Covers the underside of a tapered outer wing panel. Distances run outboard from the panel joint, in mm.

- Covers 0 to 2,420. Chord c 300 to 181, thickness t 35.2 to 20.9; the 30% chord line is straight.
- At chord fraction u, the outer surface lies 5t(0.2969√u − 0.126u − 0.3516u² + 0.2843u³ − 0.1036u⁴) + u/2 below a mean line of 0.034cu(1−u)(5−2.1u).
- Bonded to a foam core with slots up to 18 wide, and to the upper skin at nose and trailing edge. Glass tape on the outside laps both skins to 10 behind the nose.
- Aileron from 980 to 2,340, hinged at 77% chord.
- A flush, flat servo cover, 56 × 50, corner radius 4: centred at 1,220, 63 ahead of the hinge, long side along it. Just inboard of it, a well for the servo's lead, 18 along the span × 44, passes through the core.
- Air load up to 1.7 kPa; rain, handling.
- The shop can't laminate. Two a year.

The surface curves tightly round the nose, so a flat sheet wouldn't lie down without force in the glue. I vacuum form polycarbonate over a routed tool and then rout the edges and openings. Polycarbonate is tough enough for handling, and one forming tool is cheap enough for two pieces a year.

The skin is 0.4 mm thick. Over an 18 mm slot, 1.7 kPa bends it by only about 0.03 mm, so the foam can stay slotted and light. Over the lead's well, the skin's edge at the servo's opening is free. As a plain cantilever 17.6 mm long it would bend by 1.4 mm, at 10 MPa; the well's sides hold it to less, and polycarbonate bears some 60 MPa. A thicker skin would add mass over the whole panel.

The aileron's bay is cut out through the trailing edge, 0.7 mm ahead of the hinge line and 3 mm past each end of the aileron, with 3.5 mm corner radii for the router. The servo's opening leaves 0.4 mm round the cover, so that the cover lifts out. The cover is parallel to the chord plane, but the skin there rises by 2.4° toward the trailing edge: the cover is flush at its middle, sunk by 1.1 mm at its front edge and proud by 1.0 mm at its rear edge. Both steps face aft, but the cover isn't flush as the brief asks. The servo's tray, its pocket in the core and the cover must be tilted by 2.4° to follow the skin. That takes out 1.05 mm at either edge and leaves less than 0.1 mm; the opening in this skin can stay as it is. At nose and trailing edge the skin stops 0.05 mm short of the mean line, half of the glue line to the upper skin.

CAD program (FreeCAD, mm):

```python
"""Port lower skin. x runs outboard from the aircraft's middle, with the panel joint at 1220; y runs aft from the 30% chord line, z up from the chord plane."""

import math
import FreeCAD as App
import Part
from FreeCAD import Vector

LOWER = -1
GLUE = 0.1  # bond line
HALF_SPAN, BREAK_X, PANEL_GAP, TIP_WIDTH = 3660, 1220, 0.4, 20
ROOT_CHORD, TIP_CHORD, ROOT_THICK, TIP_THICK = 360, 180, 42.4, 20.8
WING_CAMBER = 0.034  # a thickened glider section
SPAR_U = 0.30
SKIN, TRAILING_EDGE, SKIN_SEAM = 0.4, 1, GLUE
RIB_T = 2
AILERON_U, AILERON_X = 0.77, (2200, 3560)
HINGE_GAP, END_GAP = 0.7, 3
AILERON_HORN = 260
SHAFT_TO_HINGE = 56
SERVO_OFFSET = 7
TRAY_X = (-10, 46)
TRAY_W = 50
TRAY_R = 4
TRAY_RIM = -6.3
COVER_T = 1.2
OUTER_START, OUTER_END = BREAK_X + PANEL_GAP / 2 + RIB_T, HALF_SPAN - TIP_WIDTH
X, Y, Z = Vector(1, 0, 0), Vector(0, 1, 0), Vector(0, 0, 1)


def between(a, b, share):
    return a + (b - a) * share


def curve(points):
    spline = Part.BSplineCurve()
    spline.interpolate(Points=points, Parameters=[float(k) for k in range(len(points))])
    return spline.toShape()


def line(a, b):
    return Part.LineSegment(a, b).toShape()


def station(x):
    """Leading edge, chord and thickness of the wing at x."""
    chord = between(ROOT_CHORD, TIP_CHORD, x / HALF_SPAN)
    return -SPAR_U * chord, chord, between(ROOT_THICK, TIP_THICK, x / HALF_SPAN)


def point(x, u, side, inset=0):
    """On the upper or lower face, or on the mean line (side 0), or inset from the face."""
    edge, chord, thick = station(x)

    def at(w):
        v = w * w
        half = 5 * thick * (0.2969 * w - 0.126 * v - 0.3516 * v ** 2 + 0.2843 * v ** 3 - 0.1036 * v ** 4) + v * TRAILING_EDGE / 2
        return Vector(x, edge + v * chord, WING_CAMBER * chord * v * (1 - v) * (5 - 2.1 * v) + side * half)

    w = math.sqrt(u)
    if not inset:
        return at(w)
    along = at(w + 1e-4) - at(w - 1e-4)
    along.normalize()
    return at(w) - X.cross(along) * (side * inset)


def height(x, y, side):
    edge, chord, _ = station(x)
    return point(x, (y - edge) / chord, side).z


def points(x, side, inset=0):
    return [point(x, (k / 16) ** 2, side, inset) for k in range(17)]


def skin_section(x, side):
    outer, inner = points(x, side), points(x, side, SKIN)
    seam = Z * (side * SKIN_SEAM / 2)
    outer[0], inner[0], inner[-1] = outer[0] + seam, inner[0] + seam, Vector(x, outer[-1].y, 0) + seam
    return Part.Wire([curve(outer), line(outer[-1], inner[-1]), curve(inner), line(inner[0], outer[0])])


def skin(x0, x1, side):
    count = math.ceil((x1 - x0) / 260)
    sections = [skin_section(between(x0, x1, k / count), side) for k in range(count + 1)]
    return Part.makeLoft(sections, True, True)


def opening(corners, radius):
    """A prism through the skin, with rounded corners, as seen from above."""
    base = [Vector(p.x, p.y, -60) for p in corners]
    prism = Part.Face(Part.makePolygon(base + base[:1])).extrude(Z * 120)
    return prism.makeFillet(radius, [e for e in prism.Edges if e.BoundBox.ZLength > 100])


# The aileron's hinge is on the mean line
start, end = (point(x, AILERON_U, 0) for x in AILERON_X)
length = (end - start).Length
axis = (end - start).normalize()
normal = axis.cross(point(AILERON_X[0], 1, 0) - start).normalize()
chordwise = normal.cross(axis)


def notch():
    x0, x1 = -END_GAP, length + END_GAP
    corners = [(x0, -HINGE_GAP), (x1, -HINGE_GAP), (x1, 160), (x0, 160)]
    return opening([start + axis * x + chordwise * y for x, y in corners], 3.5)


def hatch(room):
    """The servo lies inboard of the horn, as deep as puts its cover flush with the lower skin."""
    pivot = start + axis * AILERON_HORN
    aft = Z.cross(axis).normalize()
    up = axis.cross(aft)
    middle = pivot - aft * (SHAFT_TO_HINGE + SERVO_OFFSET) - axis * (sum(TRAY_X) / 2)
    rise = height(middle.x, middle.y, LOWER) - TRAY_RIM + COVER_T - pivot.z
    shaft = pivot + up * rise - aft * math.sqrt(SHAFT_TO_HINGE ** 2 - rise ** 2)
    tray = shaft - aft * SERVO_OFFSET
    x0, x1, y = TRAY_X[0] - room, TRAY_X[1] + room, TRAY_W / 2 + room
    corners = [(x0, -y), (x1, -y), (x1, y), (x0, y)]
    return opening([tray - axis * px - aft * py for px, py in corners], TRAY_R + room)


result = skin(OUTER_START - RIB_T, OUTER_END - 0.2, LOWER)
result = result.cut(notch()).cut(hatch(0.4)).removeSplitter()
Part.show(result)
```
